The electrics of a machine are wired on the bench and then lowered into their cabinet as one unit. This plate carries them. Datum: its centre, with x along the cabinet.

- It goes in through an opening of 480 x 390 mm, past two fans that reach in to y = -172.5, and rests on four 10 mm spacers, with M6 screws at (±225, ±160).
- Six servo drives of 1.1 kg each: M4 screws at x = -200 to 110 in steps of 62, y = 26 and -136. The screws reach 5 mm below the drives' feet.
- A top-hat rail with 3 kg of switchgear: M4 screws at x = -170, 0 and 170, y = 115.
- A circuit board on M3 standoffs, whose threads are 6 mm long, at x = 152 and 222, y = -135, -60 and 15.
- An M5 earth stud at (125, 45). The drives' feet should make electrical contact.
- The machine shakes in use. 100 a year.

Everything should be fixed from above, since nobody can reach under the plate once it is wired. So the holes are tapped in the plate itself, which sets its thickness: 4 mm gives an M4 screw a full diameter of thread. The M4 screws' tips stand out 1 mm below and the standoffs' 2 mm, well inside the 10 mm gap.

Galvanised DX51D is left unpainted. The drives' feet then touch bare zinc and share one earth with the stud, which is pressed into a 5 mm hole.

At 470 x 340 mm, with 6 mm corner radii, the plate drops through the opening with 5 mm to spare at each end, and passes the fans with 2.5 mm. It weighs 470 x 340 x 4 x 7.85e-6 = 5 kg. That mass is no help against shaking, but the stiffness of 4 mm sheet is.

All holes are laser cut with the outline. Fifteen M4 and six M3 threads are tapped afterwards. It needs no bends.

The part in build123d (millimetres):

```python
"""Mounting plate."""

from build123d import *

CLEAR = {3: 3.4, 4: 4.5, 5: 5.5, 6: 6.6, 8: 9, 10: 11, 16: 17.5}
LID_CORNER = 6
CHASSIS_L = 470
CHASSIS_W = 340
CHASSIS_T = 4
CAB_BOLTS = [(x, y) for x in (-225, 225) for y in (-160, 160)]
DRIVES = [(-200 + 62 * k, -55) for k in range(6)]
DRIVE_FEET = 162
RAIL_Y = 115
RAIL_SCREWS = (-170, 0, 170)
EARTH_AT = (125, 45)
BOARD_AT = (187, -60)
BOARD_HOLES = [(x, y) for x in (-35, 35) for y in (-75, 0, 75)]
DRIVE_SCREWS = [(x, y + s * DRIVE_FEET / 2) for x, y in DRIVES for s in (-1, 1)]
CHASSIS_TAPS = {4: DRIVE_SCREWS + [(x, RAIL_Y) for x in RAIL_SCREWS], 3: [(BOARD_AT[0] + x, BOARD_AT[1] + y) for x, y in BOARD_HOLES]}

with BuildPart() as plate:
    with BuildSketch():
        RectangleRounded(CHASSIS_L, CHASSIS_W, LID_CORNER)
        with Locations(*CAB_BOLTS):
            Circle(CLEAR[6] / 2, mode=Mode.SUBTRACT)
        with Locations(EARTH_AT):
            Circle(2.5, mode=Mode.SUBTRACT)  # for the M5 clinch stud
        for size, points in CHASSIS_TAPS.items():
            with Locations(*points):
                Circle(size / 2, mode=Mode.SUBTRACT)
    extrude(amount=CHASSIS_T)

result = plate.part
```
